Two of these per machine, 600 a year: they hold the ends of a guide rod on which a bank of gas burners slides.

Datum: the rod's axis, with x outward and z up.
- Rod: 20 mm, ground, slid in from the end after the frame is welded. It must be held against turning and sliding, and be removable.
- Beam: flat bar, 12 thick and 40 high, parallel to the rod. It spans x 2 to 14 and z −87 to −47, and its end butts against your face.
- At the front, the machine's side wall has its outer face at x 2 and its top edge at z −47. It must stay untouched.

Loads: up to 200 N down from the burners. When the slide runs into its stop, up to 300 N along the rod, which one bracket may have to take alone. The place is warm and greasy. Welding will leave the two ends slightly out of line.

The rod lies almost over the machine's wall while the beam is outside it, so the bracket is a plate with a leg that goes down past the wall. The leg starts at x 2.5, half a millimetre clear of the wall, and the head reaches inward only above z −30, well over the wall's edge.

It is laser-cut from 12 mm 304 plate and welded to the beam's end. The push along the rod decides the thickness: 300 N at 47 mm above the beam is 14,100 N mm on a leg 17.5 wide and 12 thick, or 34 MPa. The weight adds very little.

The bore is drilled to 20.25 mm. That play lets the rod find its line after welding, and a 0.5 mm chamfer on one mouth helps it in. An M5 thread from the top then takes a set screw that locks the rod and can be undone.

The model, in build123d:

```python
"""Right bracket."""

from functools import cache
from build123d import *

PITCH = {3: 0.5, 4: 0.7, 5: 0.8, 6: 1.0, 8: 1.25, 10: 1.5, 12: 1.75}
X, Y, Z = Vector(1, 0, 0), Vector(0, 1, 0), Vector(0, 0, 1)
ROD_HOLE = 20.25
ROD_Z = 312
BRACKET_T = 12
SIDE_BEAM_H = 40
SIDE_BEAM_Z = (312, 245)


def plane_of(axis, start, end):
    """The plane to sketch on for a feature from start to end along an axis: (y, z), (x, z) or (x, y)."""
    return {"x": Plane(X * start, Y, X), "y": Plane(Y * end, X, -Y), "z": Plane(Z * start, X, Z)}[axis]


def outline(points):
    """A closed sketch; a third number rounds that corner."""
    with BuildSketch() as s:
        Polygon(*[tuple(p)[:2] for p in points], align=None)
        for u, v, r in (p for p in points if isinstance(p, tuple) and len(p) == 3):
            fillet(s.vertices().sort_by_distance((u, v, 0))[0], r)
    return s.sketch


def prism(axis, start, end, points, mode=Mode.ADD):
    plane = plane_of(axis, start, end)
    extrude(plane * outline(points), end - start, plane.z_dir, mode=mode)


def boss(d, points, way, length, mode=Mode.ADD):
    add([Solid.make_cylinder(d / 2, length, Plane(p, z_dir=way)) for p in points], mode=mode)


def drill(d, points, way, depth, blind=False):
    boss(d, points, way, depth, Mode.SUBTRACT)
    if blind:
        add([Solid.make_cone(d / 2, 0, 0.3 * d, Plane(Vector(p) + way * depth, z_dir=way)) for p in points], mode=Mode.SUBTRACT)


def tap(m, points, way, depth, blind=False):
    """A metric thread at its major diameter; a blind one has its core hole three pitches deeper."""
    drill(m, points, way, depth)
    if blind:
        drill(round(m - PITCH[m], 1), points, way, depth + 3 * PITCH[m], blind=True)


O = [Vector()]


def lead_in(d, point, way):
    """A chamfer of 0.5 at a hole's mouth."""
    add(Solid.make_cone(d / 2 + 0.5, d / 2, 0.5, Plane(point, z_dir=way)), mode=Mode.SUBTRACT)


def rod_bracket(points):
    """Its origin is on the rod."""
    with BuildPart() as p:
        prism("y", 0, BRACKET_T, points)
        drill(ROD_HOLE, O, Y, BRACKET_T)
        lead_in(ROD_HOLE, Y * BRACKET_T, -Y)
        tap(5, [(0, BRACKET_T / 2, 20)], -Z, 12)
    return p.part


@cache
def make_right_bracket():
    low = SIDE_BEAM_Z[1] - SIDE_BEAM_H / 2 - ROD_Z
    return rod_bracket([(2.5, low), (20, low, 3), (20, 20, 8), (-18, 20, 8), (-18, -16, 4), (2.5, -30)])


result = make_right_bracket()
```
